Please design the crossmember that ties a submersible's two bow rails together. One design serves three stations, 6 a year.

Datum: the middle of the member, on the rails' axis.
- Rails: 80 mm square steel tubes, inner faces 784 mm to each side. The member spans between them.
- Brackets and shelves are welded flat to its top and underside, 40 mm above and below the axis.
- Tray hangers bolt to its front face, 40 mm forward, through tapped sleeves of 30 mm diameter that run fore and aft at 305 and 355 mm each side.
- A valve block hangs underneath on two M8 screws, 45 mm each side; they reach 8 mm past the block.

Worst loads: a manipulator 560 mm off centre twists it with 1.7 kN m and weighs 1.2 kN. At another station two weights hang 340 mm each side, pulling 2.7 kN each when the boat is hoisted. Sea water to 20.1 MPa.

Every neighbour wants a flat face 40 mm from the axis, so the member is 80 mm square tube in S355, sawn to 1,568 mm and drilled in a jig. One drilling pattern suits all three stations.

A closed section suits the twist: 1.7 kN m / (2 x 72² x 8) = 20 MPa in an 8 mm wall. The two hanging weights cause only about 25 MPa in bending at their station. The wall is therefore set by the M8 threads, which get their full 8 mm.

It is welded in, which shuts both ends. A sealed tube at 20.1 MPa would bend its 64 mm wide flats to 20.1 x 64² / (2 x 8²) = 643 MPa, well past yield. So 12 mm holes go through top and bottom, 55 mm from each end, to let the sea in and out.

Four 30 mm holes pass through front and back for the tray's sleeves.

The part in FreeCAD (millimetres):

```python
"""Rail tie. Its own x points to the boat's port side and its -y forward, so the front face is the one that the code calls STARBOARD."""

import FreeCAD as App
import Part
from FreeCAD import Vector

SIDES = (-1, 1)  # starboard, port
UP = Vector(0, 0, 1)
DOWN = Vector(0, 0, -1)
STARBOARD = Vector(0, -1, 0)
TUBE = 80
TUBE_WALL = 8
TUBE_CORNER = 2
SLEEVE_D, FLOOD_D, FLOOD_FROM = 30, 12, 55  # crush sleeves carry the bolts through a tube; the sea floods every square tube
SIDE_Y, SKIN = 950, 6  # outer face of the after body, and the fairing's wall
TRUSS_Y = SIDE_Y - SKIN - TUBE / 2
RAIL_Y = TRUSS_Y - TUBE
EMERGENCY_BOLT_Y = 45
HANGER_Y = 330
HANGER_BOLTS = (-25, 25)


def spot(x, y, z, way=UP):
    """The place of a hole or screw, whose mouth or head looks that way."""
    return Vector(x, y, z), way


def bore(shape, spots, d, depth):
    return shape.cut([Part.makeCylinder(d / 2, depth, mouth, way * -1) for mouth, way in spots])


def both(size):
    return -size / 2, size / 2


def rounded_bar(xs, w, h, radius):
    length = xs[1] - xs[0]
    bar = Part.makeBox(length, w, h, Vector(xs[0], -w / 2, -h / 2))
    return bar.makeFillet(radius, [e for e in bar.Edges if abs(e.BoundBox.XLength - length) < 0.01])


def square_tube(xs, w=TUBE, h=TUBE, wall=TUBE_WALL):
    outer = rounded_bar(xs, w, h, wall + TUBE_CORNER)
    inner = rounded_bar(xs, w - 2 * wall, h - 2 * wall, TUBE_CORNER)
    return outer.cut(inner)


TIE_L = 2 * RAIL_Y - TUBE


def member(xs, flooded=False):
    """flooded: both ends get welded shut."""
    part = square_tube(xs)
    if flooded:
        part = bore(part, [spot(x, 0, TUBE / 2) for x in (xs[0] + FLOOD_FROM, xs[1] - FLOOD_FROM)], FLOOD_D, TUBE)
    return part


HANGER_SLEEVE_YS = [s * HANGER_Y + y for s in SIDES for y in HANGER_BOLTS]

part = member(both(TIE_L), flooded=True)
part = bore(part, [spot(y, -TUBE / 2, 0, STARBOARD) for y in HANGER_SLEEVE_YS], SLEEVE_D, TUBE)
part = bore(part, [spot(s * EMERGENCY_BOLT_Y, 0, -TUBE / 2, DOWN) for s in SIDES], 8, TUBE_WALL)

result = part
Part.show(result)
```
